Design the hinge pin on which a drone's arm folds down by 70 degrees. It passes two cheeks, each 6 mm thick with inner faces 42 mm apart, and between them the arm's foot, 39.8 mm wide with two bearing walls 9.9 mm thick at its sides; all bores are 6 mm, and a 1 mm plastic washer fills each gap. Thrust loads the pin across with up to 630 N, shared by both sides. It is folded by hand a few times a day amid spray and dirt, must not work loose, and has to come out with simple tools when an arm is changed. Yearly need: 600.

Each side carries 315 N. In shear that is only 11 MPa on 28 mm². Bending governs: from the middle of the foot's wall to the middle of the cheek is 9 mm, so at worst 315 × 9 = 2.8 N m on 20.8 mm³, or about 137 MPa. Stainless steel 303 bears that, turns freely and resists damp; fertiliser may still pit it, so it is an item to inspect.

The shank is 5.96 mm thick, which leaves 0.04 mm of play for turning by hand. A head 9 mm wide and 2 mm high stops one end. At the other, a groove 5 mm across and 0.75 mm wide takes a standard E-clip, which can be pulled off with pliers.

Head and groove are 54.2 mm apart, against 54 mm over the cheeks, so the clip never squeezes the hinge. A chamfered end leads the pin through the washers.

CAD program (build123d, mm):

```python
"""Pivot pin."""

import math
from build123d import *

PIVOT_D = 6
CHEEK_T, CHEEK_IN = 6, 21
CHEEK_OUT = CHEEK_IN + CHEEK_T
PIN_PLAY, PIN_HEAD, PIN_GROOVE = 0.04, (9, 2), (5, 0.75)


def outline(corners, radius=0):
    """A face through corners (x, y) or (x, y, radius)."""
    if sum(a[0] * b[1] - a[1] * b[0] for a, b in zip(corners, [*corners[1:], corners[0]])) < 0:
        corners = corners[::-1]
    points, edges, ends = [Vector(*c[:2]) for c in corners], [], []
    for k, p in enumerate(points):
        r = corners[k][2] if len(corners[k]) > 2 else radius
        a, b = (points[k - 1] - p).normalized(), (points[(k + 1) % len(points)] - p).normalized()
        half = math.acos(a.dot(b)) / 2
        ends.append((p + a * (r / math.tan(half)), p + (a + b).normalized() * (r / math.sin(half) - r), p + b * (r / math.tan(half))))
    for k, (start, middle, end) in enumerate(ends):
        if (start - ends[k - 1][2]).length > 1e-6:
            edges.append(Edge.make_line(ends[k - 1][2], start))
        if (end - start).length > 1e-6:
            edges.append(Edge.make_three_point_arc(start, middle, end))
    return Face(Wire(edges))


def lathe(profile):
    """Revolves a profile of (radius, z) about Z."""
    revolve(Plane.XZ * outline(profile), Axis.Z)


PIN_GRIP = 2 * CHEEK_OUT + 0.2
PIN_R = (PIVOT_D - PIN_PLAY) / 2
PIVOT_PIN = [(PIN_R - 0.5, -PIN_GRIP - 3), (PIN_R, -PIN_GRIP - 2.5), (PIN_R, -PIN_GRIP - PIN_GROOVE[1]), (PIN_GROOVE[0] / 2, -PIN_GRIP - PIN_GROOVE[1]), (PIN_GROOVE[0] / 2, -PIN_GRIP),
             (PIN_R, -PIN_GRIP), (PIN_R, 0), (PIN_HEAD[0] / 2, 0), (PIN_HEAD[0] / 2, PIN_HEAD[1])]

with BuildPart() as p:
    lathe([(0, PIVOT_PIN[0][1]), *PIVOT_PIN, (0, PIN_HEAD[1])])

result = p.part
```
